Design the hub of a small folding tripod that screws under a camera gimbal's grip. Its top face, the datum, meets a round seat of 35.6 mm with a 1/4-20 socket backed by a 13 mm flange. A 1/4-20 screw comes up through the hub and must be held fast in it, standing 4.5 mm proud. Three legs, 120° apart, swing on loose pins of 3 x 16 mm, 10.5 mm from the axis and 16.5 mm below the top. Their tongues are 11 mm wide and 9 mm high, each with a spring washer 0.5 mm thick when fitted. The legs must stop at 11° below level and fold down from there. A plate 20.9 mm below the top, 3.2 mm thick, closes the hub with three 2.9 mm tapping screws. Six posts on it, 2.9 mm high, reach up to the ends of the pins, and the head of the 1/4-20 screw bears on its underside. Gimbal and camera weigh 32 N; on a slope one foot, 124 mm out, may carry 18 N of it. Yearly need: 200,000.

On a slope a foot carries 18 N at 113 mm from its pin. The leg meets its stop only about 6 mm from the pin, so the stop sees some 340 N. That calls for a stiff plastic: PA6-GF30, moulded, with the central thread tapped afterwards.

- Leg slots are 11.8 mm wide: tongue, washer and 0.3 mm of play. Their ceilings slope at 11° and are themselves the stops, at least 3.4 mm thick where the leg bears.
- Pin pockets open downwards, so the pins drop in with their legs and the plate holds them. No cross-drilling is needed.
- The 1/4-20 thread runs the full height, and the screw is tightened until its head bears hard on the plate. That holds it fast, so it turns with the hub.
- A ring groove 8.5 mm deep from above avoids a thick, sinking mass. It leaves a 13 mm boss that backs the socket's flange and a rim near the full seat diameter, joined by three 2 mm ribs.

The model, in OpenSCAD:

```openscad
// Tripod hub. Its top face, the brief's datum, lies at z = 22.5 and the plate meets it at z = 1.6.
//
// HUB_Z and LEG_PIVOT_Z are heights in the whole product; the pins lie at their difference, z = 6.

$fn = 96;
eps = 0.01;

DRAFT = 1.0;
FINE_DRAFT = 0.6;
HUB_Z = 20;
HUB_H = 22.5;
HUB_D = 35;
HUB_PLATE = [-1.6, 1.6];
HUB_SCREW_R = 10.8;
LEG_SLOT = [-5.7, 6.1];  // the slot is wider on the wave washer's side
LEG_PIVOT_R = 10.5;
LEG_PIVOT_Z = 26;
LEG_PIN = [3, 16];
LEG_DROOP = 11;
TONGUE_R = 4.5;
UNC = 6.35;  // 1/4-20 UNC, ISO 1222 tripod thread
SOCKET_FLANGE = 13;

PIN_Z = LEG_PIVOT_Z - HUB_Z;

function lean(run, angle = FINE_DRAFT) = abs(run) * tan(angle);

function ceiling(r) = PIN_Z + TONGUE_R / cos(LEG_DROOP) - lean(1, LEG_DROOP) * (r - LEG_PIVOT_R);

// A block between pairs of x, y and z, narrowing upwards.
module drafted_block(x, y, z, draft = FINE_DRAFT) {
    size = [x[1] - x[0], y[1] - y[0]];
    h = z[1] - z[0];
    translate([(x[0] + x[1]) / 2, (y[0] + y[1]) / 2, z[0]])
        linear_extrude(h, scale = [for (s = size) 1 - 2 * lean(h, draft) / s])
            square(size, center = true);
}

// Extrudes an (x, z) profile along y, to w / 2 on each side.
module across(w) {
    rotate([90, 0, 0])
        linear_extrude(w, center = true)
            children();
}

module thrice() {
    for (angle = [0, 120, 240])
        rotate(angle)
            children();
}

module body() {
    rotate_extrude()
        polygon([
            [0, HUB_PLATE[1]], [15.9, HUB_PLATE[1]], [17.1, 15], [HUB_D / 2, 15.4],
            [HUB_D / 2 + 0.1, HUB_H - 1.3], [HUB_D / 2 - 1, HUB_H], [0, HUB_H]
        ]);
}

module leg_slot() {
    intersection() {
        drafted_block([5.5, 20], LEG_SLOT, [1, 14]);
        // the ceiling is the leg's stop
        across(16)
            polygon([[4, -2], [21, -2], [21, ceiling(21)], [4, ceiling(4)]]);
    }
}

module pin_pocket() {
    w = LEG_PIN[1] + 0.4;
    translate([LEG_PIVOT_R, 0, 0])
        intersection() {
            across(18)
                offset(r = 1.45) offset(delta = -1.45)
                    polygon([[-1.6, -1], [1.6, -1], [1.5, PIN_Z + 1.5], [-1.5, PIN_Z + 1.5]]);
            drafted_block([-3, 3], [-w / 2, w / 2], [-1, 9]);
        }
}

module screw_hole() {
    h = 12 - HUB_PLATE[1];
    rotate(60)
        translate([HUB_SCREW_R, 0, HUB_PLATE[1] - eps])
            cylinder(h = h + eps, r1 = 2.35 / 2, r2 = 2.35 / 2 - lean(h));
}

// the boss backs the whole of the socket's flange
module top_recess() {
    rotate_extrude()
        polygon([
            [SOCKET_FLANGE / 2, HUB_H + eps], [15, HUB_H + eps],
            [14.6, 14], [SOCKET_FLANGE / 2 + 0.2, 14]
        ]);
}

module floor_hole(angle) {
    h = 14 - 8.8;
    rotate(angle)
        translate([13, 0, 8.8])
            cylinder(h = h + eps, r1 = 3 / 2 - lean(h, DRAFT), r2 = 3 / 2);
}

module hub_moulding() {
    difference() {
        body();
        thrice() leg_slot();
        thrice() pin_pocket();
        thrice() screw_hole();
        top_recess();
        for (angle = [44, 76])
            thrice() floor_hole(angle);
    }
    thrice() drafted_block([4.5, 15.8], [-1, 1], [13.5, HUB_H - 0.5], DRAFT);
}

difference() {
    hub_moulding();
    translate([0, 0, -1])
        cylinder(h = HUB_H + 2, d = UNC);
}
```
